Some joint drives of a robot arm are too short to reach the radial screws of the tubular link they sit in. Bridge that distance.

Take the drive's end face as z = 0, with z into the link.
- Drive: eight M4 threads on a 79 mm circle, first at 22.5°, up to 8 mm deep. A 5 mm pin stands out of the face on the same circle at 10° and must go on into the link.
- Link: 92 H7 bore with a floor at z = 13, which is a ledge about 1.5 mm wide and a lug that takes the pin. Eight countersunk holes for radial M4 screws at z = 7, first at 0°.
- In the middle stands a 68 mm circuit board, and cables pass.

Worst load: 92 N m of twist together with 120 N m of bending. The joint must come apart for repairs and go back to the same angle. Three per arm, 1,200 a year.

This is a plain ring, turned from 6061-T6 tube, with two sets of screws that must not meet. Axial screws sit at 22.5° and radial ones at 0°, each eight times round.

- **Height, 13 mm:** it fills the space up to the link's floor, so bending also presses on the ledge there. The ring's 0.5 mm chamfer leaves about 1 mm of its width to bear on. At 120 N m the most loaded spot takes about 120,000 / (π × 45²) = 19 N per mm of edge, or 19 MPa, which is little for aluminium.
- **Outside, 91.96 mm:** only 0.02 mm of play a side. A looser ring would use up screw force in pulling the tube inward before anything is clamped. At 92 N m each radial screw carries 92 / (8 × 0.046) = 250 N of twist.
- **Bore, 69.2 mm:** this clears the board by 0.6 mm all round and leaves 11.4 mm of metal for the radial threads.
- **Axial screws:** heads are sunk 8 mm deep, below the link's floor. The remaining 5 mm lets an M4 × 12 reach 7 mm into the drive.
- **Pin hole:** reamed right through, so that one long pin sets drive, ring and link to the same angle.

CAD program (build123d, mm):

```python
"""Coupling ring small. The drive's end face is at z = 40 here, and z points into the link."""

import math
from types import SimpleNamespace as Sizes
from build123d import *

SMALL = Sizes(name="small", r=50, bore=46, play=0.04, half=40, bolts=39.5, throat=35, radial=47)
SCREWS, SCREW_START = 8, 22.5
FLANGE = 6
SPOT_FACE = 1
COUPLING = 13
DOWEL = (5, 10)
DOWEL_ANGLE = 10
TIGHT = 0.02
SLIP = 0.02
LEAD_IN = 0.5
CLEARANCE = {2.5: 2.9, 3: 3.4, 4: 4.5, 5: 5.5, 6: 6.6, 8: 9}  # ISO 273
PITCH = {2.5: 0.45, 3: 0.5, 4: 0.7, 5: 0.8, 6: 1, 8: 1.25}
COUNTERBORE = {2.5: 5, 3: 6, 4: 8, 5: 10, 6: 11}
DOWN = (0, 0, -1)


def polar(r, angle):
    return r * math.cos(math.radians(angle)), r * math.sin(math.radians(angle))


def circle_of(r, count, start=0):
    return [polar(r, start + 360 * k / count) for k in range(count)]


def turned(profile, mode=Mode.ADD, plane=Plane.XY):
    """Revolves (r, z) corners about the plane's normal."""
    section = Face(Wire.make_polygon([(r, 0, z) for r, z in broken(profile)]))
    return revolve(plane.location * section, Axis(plane.origin, plane.z_dir), mode=mode)


def broken(profile):
    """A profile whose corners (r, z, c) are chamfered by c."""
    points = []
    for before, corner, after in zip([profile[-1], *profile], profile, [*profile[1:], profile[0]]):
        here = Vector(corner[:2])
        ends = [here + (Vector(p[:2]) - here).normalized() * corner[2] for p in (before, after)] if len(corner) > 2 else [here]
        points += [(round(p.X, 4), round(p.Y, 4)) for p in ends]
    return points


def holes(places, z, way, d, depth, plane=Plane.XY, **kind):
    """Holes that start at z. kind: tap (thread length, less than depth if blind), pitch, ream, blind, flat, counterbore (across, deep), sink (across)."""
    kind = {"tap": 0, "pitch": PITCH.get(d, 0), "ream": False, "blind": False, "flat": False, "counterbore": None, "sink": 0, "point": 140, **kind}
    return [Sizes(at=plane.from_local_coords((x, y, z)), way=plane.z_dir * way[2], d=d, depth=depth, **kind) for x, y in places]


def tapped(places, z, way, d, length, blind=False, **kind):
    return holes(places, z, way, d, length + 3 * PITCH.get(d, 0) * blind, tap=length, blind=blind, **kind)


def dowel_hole(dowel, place, z, way, through=0, tight=False, plane=Plane.XY):
    """Reamed through that thickness, or blind."""
    return holes([place], z, way, dowel[0] - TIGHT * tight, through or dowel[1] / 2 + 1, plane, ream=True, blind=not through)


def radial_plane(angle, centre):
    """z points outward at that angle about an upright axis, y upward."""
    return Plane(centre, (*polar(1, angle + 90), 0), (*polar(1, angle), 0))


def drilled(pattern):
    cutters = []
    for h in pattern:
        r = (h.d - h.pitch * bool(h.tap)) / 2
        profile = [(0, h.depth + r / math.tan(math.radians(h.point / 2)) * (h.blind and not h.flat)), (r, h.depth)] if h.blind else [(0, h.depth + 0.3), (h.d / 2, h.depth + 0.3)]
        if h.tap and h.blind:
            profile += [(r, h.tap), (h.d / 2, h.tap)]
        if h.counterbore:
            profile += [(h.d / 2, h.counterbore[1]), (h.counterbore[0] / 2, h.counterbore[1])]
        if h.sink:
            profile += [(h.d / 2, (h.sink - h.d) / 2), (h.sink / 2 + 0.3, -0.3)]
        else:
            profile += [(profile[-1][0], -0.3)]
        section = Face(Wire.make_polygon([(a, 0, b) for a, b in [*profile, (0, -0.3)]]))
        cutters.append(Plane(h.at, z_dir=h.way).location * Solid.revolve(section, 360, Axis.Z))
    add(cutters, mode=Mode.SUBTRACT)


def joint_circle(size):
    return circle_of(size.bolts, SCREWS, SCREW_START)


def radial_threads(size):
    return [h for k in range(SCREWS) for h in tapped([(0, 0)], size.bore, DOWN, 4, size.bore - size.throat + 0.5, plane=radial_plane(360 * k / SCREWS, (0, 0, size.radial)))]


def coupling_ring_profile(size):
    top = size.half + COUPLING
    return [(size.throat - 0.4, top, 0.3), (size.bore - SLIP, top, LEAD_IN), (size.bore - SLIP, size.half, 0.3), (size.throat - 0.4, size.half, 0.3)]


def coupling_ring_holes(size):
    deep = COUPLING - FLANGE + SPOT_FACE
    return (holes(joint_circle(size), size.half + COUPLING, DOWN, CLEARANCE[4], COUPLING, counterbore=(COUNTERBORE[4], deep)) + radial_threads(size)
            + dowel_hole(DOWEL, polar(size.bolts, DOWEL_ANGLE), size.half + COUPLING, DOWN, COUPLING))


size = SMALL
profile = coupling_ring_profile(size)
pattern = coupling_ring_holes(size)

with BuildPart() as part:
    turned(profile)
    if pattern:
        drilled(pattern)

result = part.part
```
